The robot's forearm turns about its own length and carries the wrist. Take the front face of its front bearing as zero, forward positive.

The bearing, 80 × 110 × 16, lies behind zero. A 90 mm lip seal runs on the forearm from 1 to 9, and the fixed housing, 140 mm across, ends at 10. At −225 a gearbox hub slips over the rear end with a 76 mm pilot, 3 mm deep, and eight M6 screws on a 62 mm circle. At 345 the wrist bolts on: 112 mm face, 70 mm pilot bore 4 mm deep, six M6 threads on a 99 mm circle. A bearing retainer stands in that bore, 60 mm across, and its screw heads reach back to 343. The forearm goes in from the front, through the bearing. A 28 mm shaft spins inside it.

Expect 800 N m of bending at the bearing and 180 N m of twist. A 6 mm gauge blade beside the housing's front edge must find the zero position, midway between two of the wrist's screws. We make 300 robots a year.

A long hollow piece with a seal running on it suits ductile iron: it is stiffer than aluminium and takes a turned seal track directly. At this volume it is sand-cast on a core, and only its two ends are turned.

Everything behind the bearing's 80 mm seat is 76 mm, so it passes through the bearing and fits the hub's pilot. The core is 58 mm there, narrowing to 48 mm at the rear, where the wall grows to 14 mm for the M6 threads. Just behind the bearing, 800 N m on 28,500 mm³ gives 28 MPa.

In front comes the 90 mm seal track, then a 138 mm rim that shields the seal with a 2 mm gap to the housing. A 0.5 mm chamfer on the track's rear edge would start at 89 mm and cut the seal's lip, about 88 mm when relaxed, as the forearm goes in. So that edge is a smooth cone from 86 to 90 mm over 3.5 mm. It ends behind the line where the lip runs, and leaves the bearing a 3 mm shoulder. The rim has the 6 mm notch for the gauge blade. From there a tube with a wall of 8 to 9 mm tapers from 92 to 86 mm.

The wrist flange is 12 mm thick with a 3.5 mm pilot. The cast bore inside it is 62 mm, only 1 mm clear of the retainer all round, and a shifted core can use that up. So this end is bored to 64 mm, 8 mm deep: that leaves 2 mm all round, and 2.5 mm behind the retainer's screw heads. Behind it the neck is turned to 84 mm, so the six screw heads have room.

The model, in CadQuery:

```python
"""Forearm. z runs forward along it; the brief's zero, the bearing's front face, lies at z = 245."""

import math
import cadquery as cq


def circle_of(count, diameter, first=0):
    angles = [math.radians(first + 360 * k / count) for k in range(count)]
    return [(diameter / 2 * math.cos(a), diameter / 2 * math.sin(a)) for a in angles]


FOREARM = 795
SLIP = 0.02  # play of keyed hubs and of turned pilots
NOTCH = 6  # mastering: at an axis's zero, a gauge blade drops into a notch in each of its two links
PITCH = 1
TAP_DRILL = 5
CLEAR = 6.6
OUTPUT_PILOT = 76
FRONT_BEARING = -245
FOREARM_BACK = -20
FOREARM_SCREWS = circle_of(8, 62)
WRIST_BACK = 205
WRIST_FLANGE, WRIST_CIRCLE, WRIST_PILOT = 112, 99, 70


def spun(*corners):
    """A round solid about z; corners are (radius, z)."""
    return cq.Workplane("XZ").polyline(corners).close().revolve(360, (0, 0, 0), (0, 1, 0))


FOREARM_END, FOREARM_EDGE = FOREARM - WRIST_BACK, 0.5
FOREARM_TIP = FOREARM_END + 3.5

spindle = (OUTPUT_PILOT - SLIP) / 2
flange = WRIST_FLANGE / 2
pilot = (WRIST_PILOT - 0.03) / 2

forearm = spun(
    (0, -FOREARM_BACK),
    (spindle - FOREARM_EDGE, -FOREARM_BACK),
    (spindle, -FOREARM_BACK + FOREARM_EDGE),
    (spindle, 229),
    (40 - FOREARM_EDGE, 229),
    (40, 229 + FOREARM_EDGE),
    (40, -FRONT_BEARING),
    (43, -FRONT_BEARING),
    (45, 3.5 - FRONT_BEARING),  # the seal's lip climbs a smooth cone onto its track
    (45, 257),
    (69 - FOREARM_EDGE, 257),
    (69, 257 + FOREARM_EDGE),
    (69, 268),
    (46, 298),
    (43, FOREARM_END - 16),
    (42, FOREARM_END - 16),
    (42, FOREARM_END - 12),
    (flange - FOREARM_EDGE, FOREARM_END - 12),
    (flange, FOREARM_END - 12 + FOREARM_EDGE),
    (flange, FOREARM_END - FOREARM_EDGE),
    (flange - FOREARM_EDGE, FOREARM_END),
    (pilot, FOREARM_END),
    (pilot, FOREARM_TIP - FOREARM_EDGE),
    (pilot - FOREARM_EDGE, FOREARM_TIP),
    (0, FOREARM_TIP),
)
forearm = forearm.edges(cq.selectors.NearestToPointSelector((0, 0, 268))).fillet(8)
forearm = forearm.edges(cq.selectors.NearestToPointSelector((0, 0, 298))).fillet(25)

forearm_core = spun((0, -34), (24, -30), (24, 45), (29, 65), (29, 250), (37, 275), (37, 300),
                    (35, 555), (31, 572), (31, 645), (0, 649))
forearm = forearm.cut(forearm_core)

wrist_holes = (
    cq.Workplane("XY", origin=(0, 0, FOREARM_END - 13))
    .pushPoints(circle_of(6, WRIST_CIRCLE, 30))
    .circle(CLEAR / 2)
    .extrude(13)
)
forearm = forearm.cut(wrist_holes)

# room for the bearing retainer and its screw heads
retainer_bore = spun((0, FOREARM_END - 4.5), (32, FOREARM_END - 4.5), (32, FOREARM_TIP - 0.5),
                     (33, FOREARM_TIP + 0.5), (0, FOREARM_TIP + 0.5))
forearm = forearm.cut(retainer_bore)

tap_floor = 16 - FOREARM_BACK
drill_floor = tap_floor + 2 * PITCH
tap = spun(
    (0, -FOREARM_BACK),
    (3, -FOREARM_BACK),
    (3, tap_floor),
    (TAP_DRILL / 2, tap_floor),
    (TAP_DRILL / 2, drill_floor),
    (0, drill_floor + TAP_DRILL / 2 * math.tan(math.radians(20))),
)
for x, y in FOREARM_SCREWS:
    forearm = forearm.cut(tap.translate((x, y, 0)))

notch = cq.Workplane("YZ", origin=(63, 0, 257)).slot2D(10 + NOTCH, NOTCH, 90).extrude(7)
forearm = forearm.cut(notch)

result = forearm
```
